An electromagnetic clutch needs its moving disc. When the coil is on, the disc crosses 0.4 mm and is pulled against the clutch rotor's face, which spans radii 22.5 to 71 mm and has rings of 3 mm slots at radii 48 and 64. It then passes 40 N·m.

On the other side three spring straps, 15 mm wide, tie it to the pulley, each from a disc rivet to the pulley rivet 55° further on. All fixings are on radius 53, angles from one datum ray, anticlockwise seen from the clutch rotor:
- 35°, 155°, 275°: 5 mm rivets, strap to disc; heads 8.8 across and 3 high
- 90°, 210°, 330°: the pulley's rivets, whose same heads stand out toward the disc
- 119°, 239°, 359°: rubber stops that the disc rests on when released

Between its rivets each strap bows toward the disc and needs 0.5 mm of free depth. Dry, -30 to 120 °C, up to 13,800 rpm. We need 4,000 a year.

The disc is first a magnetic path, so it is mild steel S235: a ring from radius 39 to 70, 6 mm thick, cut from plate, faced, milled and blackened.

A ring of 3 mm slots at radius 56 lies midway between the rotor's two. The flux cannot pass straight along the disc and has to cross the gap four times, which adds pull for the same current. The slots stop short at the disc's own rivets and at the rubber stops, so solid bridges hold inner and outer ring together where force enters.

The disc's rivets sit in 10 mm pockets, 3.5 deep, so their heads stay under the friction face. The pulley's rivet heads get 10 mm through holes.

Under each strap is a relief, 30 x 36 and 0.5 deep. Without it the bowed strap would press on the disc between its rivets, and lose the force that holds the disc on its stops. The outer edge is bevelled on the strap side.

The model, in OpenSCAD:

```openscad
// Armature.

$fn = 96;
ROUND_FN = 360; // the large turned faces
ARC_STEPS = 48;
eps = 0.01;

CLUTCH_INNER_R = 39;
FLUX_W = 3;
ARMATURE_R = 70;
ARMATURE_BORE_R = CLUTCH_INNER_R;
ARMATURE_T = 6;
ARMATURE_SLOT_R = 56;
RIVET_R = 53;
RIVET_HOLE = 5.1;
RIVET_POCKET = [10, 3.5]; // diameter, depth
SCALLOP_ANGLES = [for (k = [0:2]) 35 + 120 * k];
RIVET_ANGLES = [for (k = [0:2]) 90 + 120 * k];
STRAP_RELIEF = [30, 36, 8]; // across, along, corner; a set strap bows into it, clear of the armature between its rivets
RELIEF_R = 43;
RELIEF_DEPTH = 0.5;

ARMATURE_SLOTS = [for (angle = SCALLOP_ANGLES, slot = [[10, 69], [89, 21]]) [angle + slot[0], slot[1]]]; // bridges stay at the rivets and the stops
ARMATURE_OUTSIDE = [[ARMATURE_R - 4, 0], [ARMATURE_R, 3], [ARMATURE_R, ARMATURE_T]];

function polar(r, angle, centre = [0, 0]) = centre + r * [cos(angle), sin(angle)];

// Points along an arc, without its last one, so that arcs can be chained.
function arc(r, start, end, centre = [0, 0]) =
    [for (i = [0:ARC_STEPS - 1]) polar(r, start + (end - start) * i / ARC_STEPS, centre)];

// A round piece from its half section (r, z).
module turned(outline) {
    rotate_extrude($fn = ROUND_FN)
        polygon(outline);
}

module arc_slot(r, start, sweep) {
    end = start + sweep;
    inner = r - FLUX_W / 2;
    outer = r + FLUX_W / 2;
    polygon(concat(
        arc(outer, start, end),
        arc(FLUX_W / 2, end, end + 180, polar(r, end)),
        arc(inner, end, start),
        arc(FLUX_W / 2, start + 180, start + 360, polar(r, start))
    ));
}

module relief() {
    across = STRAP_RELIEF[0];
    along = STRAP_RELIEF[1];
    corner = STRAP_RELIEF[2];
    translate([0, 0, -eps])
        linear_extrude(RELIEF_DEPTH + eps)
            offset(r = corner)
                square([across - 2 * corner, along - 2 * corner], center = true);
}

module armature() {
    difference() {
        turned(concat([[ARMATURE_BORE_R, 0]], ARMATURE_OUTSIDE, [[ARMATURE_BORE_R, ARMATURE_T]]));

        // the flux crosses the gap again beside these
        translate([0, 0, -eps])
            linear_extrude(ARMATURE_T + 2 * eps)
                for (slot = ARMATURE_SLOTS)
                    arc_slot(ARMATURE_SLOT_R, slot[0], slot[1]);

        for (angle = SCALLOP_ANGLES)
            translate(polar(RIVET_R, angle)) {
                translate([0, 0, -eps])
                    cylinder(d = RIVET_HOLE, h = ARMATURE_T + 2 * eps);
                translate([0, 0, ARMATURE_T - RIVET_POCKET[1]])
                    cylinder(d = RIVET_POCKET[0], h = RIVET_POCKET[1] + eps);
            }

        // room for the heads of the pulley's rivets
        for (angle = RIVET_ANGLES)
            translate(polar(RIVET_R, angle))
                translate([0, 0, -eps])
                    cylinder(d = RIVET_POCKET[0], h = ARMATURE_T + 2 * eps);

        for (k = [0:2])
            rotate((SCALLOP_ANGLES[0] + RIVET_ANGLES[0]) / 2 + 120 * k)
                translate([RELIEF_R, 0, 0])
                    relief();
    }
}

armature();
```
